Four of these carry heat from a copper plate under a robot joint's motor drive board down to the aluminium end shield, and hold the plate up. Plate and shield are 28 mm apart, face to face. An M3 screw passes through the plate and each post into the shield. The posts stand 62.5 mm from the joint's axis in two pairs, and in a pair their centres are 14.2 mm apart. Inside them, on the same face of the shield and centred on the axis, sits the joint's brake, 17 mm high and 112 mm across in the two largest joints. Each should conduct with no more than 2 K/W from end to end. Three joints of each arm have them, so 9600 are needed a year, in a dry, closed housing.

With 9600 a year and only ends and a bore to make, the post should be a plain turned length of drawn bar: faced to 28 mm and drilled 3.4 mm through, from both ends, for the M3 screw.

The diameter follows from heat and room. At 12 mm the section is 104 mm², and in 6061 the resistance is 0.028 / (167 x 0.000104) = 1.6 K/W, under the 2 K/W allowed. Neighbouring posts still stand 2 mm apart. The brake is the closer limit: 62.5 - 6 - 56 leaves 0.5 mm, of which the screw's play in the bore can take 0.2 mm, so the post can't be made 13 mm thick. Copper would conduct better, but the target does not need it.

The ends are flat and square, because the heat crosses there and the screw presses the faces together. The post has no thread of its own: one long screw clamps plate, post and shield in a single stack. It needs no coating inside the closed housing.

CAD program (OpenSCAD, mm):

```openscad
// Heat post.

$fn = 96;

clearance_3 = 3.4;
pillar = 32;
heat_t = 4;
heat_post_d = 12;
heat_post_l = pillar - heat_t;
eps = 0.01;

difference() {
    cylinder(d = heat_post_d, h = heat_post_l);
    translate([0, 0, -eps])
        cylinder(d = clearance_3, h = heat_post_l + 2 * eps);
}
```
